This joint connects a leg of a spray drone's landing gear to the skid it stands on. Both are aluminium tubes with 1.5 mm walls. The skid, 18 mm across, runs straight through. The leg is a 20 mm tube at right angles to it, and its end stands 10.5 mm from the skid's axis.

Both tubes have 3.4 mm cross holes for M3 screws, square to the plane of the two tubes: the skid's on the leg's axis, the leg's 30 mm above the skid's axis. The skid lies on a rubber foot at each end, 29 mm across, which bears 149 mm beyond the nearer leg; its two legs stand 126 mm apart. Unloaded, the skid's axis runs 14.5 mm above the ground, and the joint must not touch the ground.

Standing full, the craft puts 69 N on each leg; a hard landing makes that about 210 N. The leg leans 19.5° from the vertical, across the skid. Mud, pesticides and washing. Each craft takes four, so 4,000 a year.

The tubes are thin and would be weakened by welding or flattening, so a moulded socket joins them and two cross screws lock it. PA6-GF30 takes the knocks and doesn't corrode.

The barrel round the skid is 36 mm long and 25 mm across. Feet of 29 mm would leave 2 mm under it, and only while the skid is straight. That is too little for a hard landing: 210 N on each foot bends the skid (I = 2,670 mm⁴, E = 69,000 MPa), and the joint sinks by 210 × 149² × (149/3 + 63) / (69,000 × 2,670) = 2.9 mm, besides what the rubber gives. So the barrel would strike the ground. Its wall of 3.4 mm can't spare the difference, so the feet's designer is asked for feet 37 mm across, whose rubber gives no more than 2 mm under 210 N. The craft stands 4 mm higher on them, with 6 mm under the barrel, of which a hard landing leaves 6 - 2.9 - 2 = 1.1 mm. The leg's socket is 26 mm across and reaches 42 mm up from the skid's axis. It holds the leaning leg over 31.5 mm, so the screw doesn't take the bending alone.

Slides core the sockets from three mouths. Each has 0.2 mm of play at its floor and widens by 0.6° towards the mouth, with a lead-in for the tube. Pins in the mould's halves form the screw holes. Round each hole an 8 mm flat seats the screw's head on one side and the nut on the other.

CAD program (OpenSCAD, mm):

```openscad
// Skid tee.

$fn = 96;
eps = 0.01;

DRAFT = 2;
CORE_DRAFT = 0.6;
CLEAR_3 = 3.4;  // clearance hole, ISO 273
SOCKET_PLAY = 0.2;
LEG_D = 20;
SKID_D = 18;
LEG_FROM = 10.5;
TEE_D = 26;
TEE_PAD = 12.7;
TEE_SCREW_AT = 30;
LAND_D = 9;

SKID_TEE_L = 36;
SKID_TEE_H = 42;
pierced = true;

half = SKID_TEE_L / 2;
screws = [0, TEE_SCREW_AT];

// How far a drafted wall moves in over that height.
function lean(height, degrees) = abs(height) * tan(degrees);

// Half section of a cored seat for a tube, floor at y = 0,
// with its play at the floor and a lead-in at the mouth.
module socket_profile(d, depth) {
    r = (d + SOCKET_PLAY) / 2;
    wide = r + lean(depth, CORE_DRAFT);
    polygon([
        [0, 0], [r, 0], [wide, depth - 0.6],
        [wide + 0.6, depth], [wide + 0.6, depth + eps], [0, depth + eps]
    ]);
}

module leg() {
    rotate_extrude()
        polygon([
            [0, 0], [10, 0], [TEE_D / 2, LEG_FROM + 1],
            [TEE_D / 2, SKID_TEE_H], [0, SKID_TEE_H]
        ]);
}

// A drafted boss on each side for a cross screw.
module screw_bosses(z) {
    h = TEE_PAD + eps;
    for (s = [-1, 1])
        translate([0, 0, z])
            rotate([0, s * 90, 0])
                cylinder(h = h, r1 = LAND_D / 2, r2 = LAND_D / 2 - lean(h, DRAFT));
}

// A flat for the head and one for the nut of a cross screw.
module screw_lands(z) {
    for (s = [-1, 1])
        translate([0, 0, z])
            rotate([0, s * 90, 0])
                translate([0, 0, TEE_PAD])
                    cylinder(h = TEE_D - TEE_PAD, d = LAND_D);
}

difference() {
    union() {
        rotate([90, 0, 0])
            cylinder(h = SKID_TEE_L, d = TEE_D - 1, center = true);
        leg();
        for (z = screws)
            screw_bosses(z);
    }

    for (z = screws)
        screw_lands(z);

    // skid sockets, open to each other in the middle
    rotate([90, 0, 0])
        rotate_extrude() {
            socket_profile(SKID_D, half);
            mirror([0, 1]) socket_profile(SKID_D, half);
        }

    // leg socket
    translate([0, 0, LEG_FROM])
        rotate_extrude()
            socket_profile(LEG_D, SKID_TEE_H - LEG_FROM);

    if (pierced)
        for (z = screws)
            translate([0, 0, z])
                rotate([0, 90, 0])
                    cylinder(h = 2 * TEE_D, d = CLEAR_3, center = true);
}
```
